One part has to hold down everything heavy in a small pump box. Datum: box centre, z up from the table, in mm.

The pump (64 g) lies along y in a rubber sleeve 28.4 across, axis at x -19.8, z 18.5, on cradles at y 21 and 35. It hums, so hold it only by the sleeve. The battery (49 g) is 18.8 across, axis at x 22.5, z 13.5, on cradles at y -10 and 28. A foam pad 5 x 46 x 3, centred at y 9, lies on top of it. Two stacked valves fill x ±6.5, y -19 to 1, up to z 33.5; keep them from lifting, but don't press them.

The tub offers two bosses with pilots for 2.9 tapping screws, at (3.5, 33) and (23, -30), tops at z 33.8. The circuit board starts at z 39. Leave the pump's head and tubes open, at x below -6.5 and y below 12. We build 30,000 boxes a year.

Three things of different height need three different grips from one plate. The plate is 2 mm thick and rests on the bosses at z 33.8. That leaves 0.3 over the valves, so they can't lift and aren't squeezed, and 3.2 under the board.

Two ribs at y 21 and 35, right over the cradles, reach down to the pump. Their saddles are set 0.6 lower than the sleeve, so the rubber is pressed and no hard part touches the motor. Over the battery, two cross ribs and one long rib end at z 24.9, which is 2 above the cell. The 3 mm foam is squeezed by 1 and takes up the cell's tolerance.

The outline steps round the pump's head. The part is injection-moulded in ABS and parted under the plate. All ribs point down and have 0.5° of draft, so it needs no slides. The rib at y 21 runs on across the plate to the battery's side and stiffens it.

CAD program (CadQuery, mm):

```python
"""Clamp. Presses the sleeved pump and, by a foam pad, the battery into their cradles, and keeps the valves in theirs."""

import cadquery as cq

BOX_D = 120
WALL = 2
RIB = 1.4
RIB_DRAFT = 0.5
BOSS_D = 6
SCREW_HOLE = 3.2
AIR_Z = 11
MOTOR_D = 24.4
SOLENOID = (13, 20, 15)
SOLENOID_Z = (AIR_Z, AIR_Z + SOLENOID[2])
PUMP_X = -19.8
PUMP_Z = sum(SOLENOID_Z) / 2
SLEEVE_T = 2
PUMP_RIBS_Y = (21, 35)
CELL_D = 18.8
CELL_X = 22.5
CELL_Z = 13.5
CELL_RIBS_Y = (-10, 28)
SIDE_PLAY = 0.3
SLEEVE_SQUEEZE = 0.6
CLAMP_Z, CLAMP_SCREWS = SOLENOID_Z[1] + SOLENOID[2] / 2 + SIDE_PLAY, [(3.5, 33), (23, -30)]
PAD, PAD_SQUEEZE = (5, 46, 3), 1  # foam between cell and clamp
PAD_AT = (CELL_X, sum(CELL_RIBS_Y) / 2, CELL_Z + CELL_D / 2 - PAD_SQUEEZE)


def rib(x, y, top):
    """A rib between two x and two y that hangs from the plate and narrows down to its top."""
    foot = cq.Plane(origin=(sum(x) / 2, sum(y) / 2, CLAMP_Z), xDir=(1, 0, 0), normal=(0, 0, -1))
    return cq.Workplane(foot).rect(x[1] - x[0], y[1] - y[0]).extrude(CLAMP_Z - top, taper=RIB_DRAFT)


def seat(x, z, d):
    """The room of a round part that lies along Y."""
    return cq.Workplane("XZ", origin=(x, 0, z)).circle(d / 2).extrude(BOX_D / 2, both=True)


def across(y):
    return (y - RIB / 2, y + RIB / 2)


plate = (
    cq.Workplane("XY", origin=(0, 0, CLAMP_Z))
    .polyline([(-30, 18), (-6, 18), (-6, -17), (17, -17), (17, -35), (29, -35), (29, 38), (-30, 38)])
    .close()
    .extrude(WALL)
    .edges("|Z")
    .fillet(3)
    .pushPoints(CLAMP_SCREWS)
    .circle(SCREW_HOLE / 2)
    .cutThruAll()
)

on_pad = PAD_AT[2] + PAD[2]
on_pump = seat(PUMP_X, PUMP_Z - SLEEVE_SQUEEZE, MOTOR_D + 2 * SLEEVE_T)
ends = (CELL_X, CLAMP_SCREWS[0][0] - BOSS_D)  # the saddles run on as ribs
saddles = [rib((PUMP_X - 10, end), across(y), CLAMP_Z - 6).cut(on_pump) for y, end in zip(PUMP_RIBS_Y, ends)]
saddles += [rib((CELL_X - PAD[0] / 2, CELL_X + 6), across(y), on_pad) for y in CELL_RIBS_Y]
saddles.append(rib(across(CELL_X), (PAD_AT[1] - PAD[1] / 2, PAD_AT[1] + PAD[1] / 2), on_pad))

result = plate
for saddle in saddles:
    result = result.union(saddle)
```
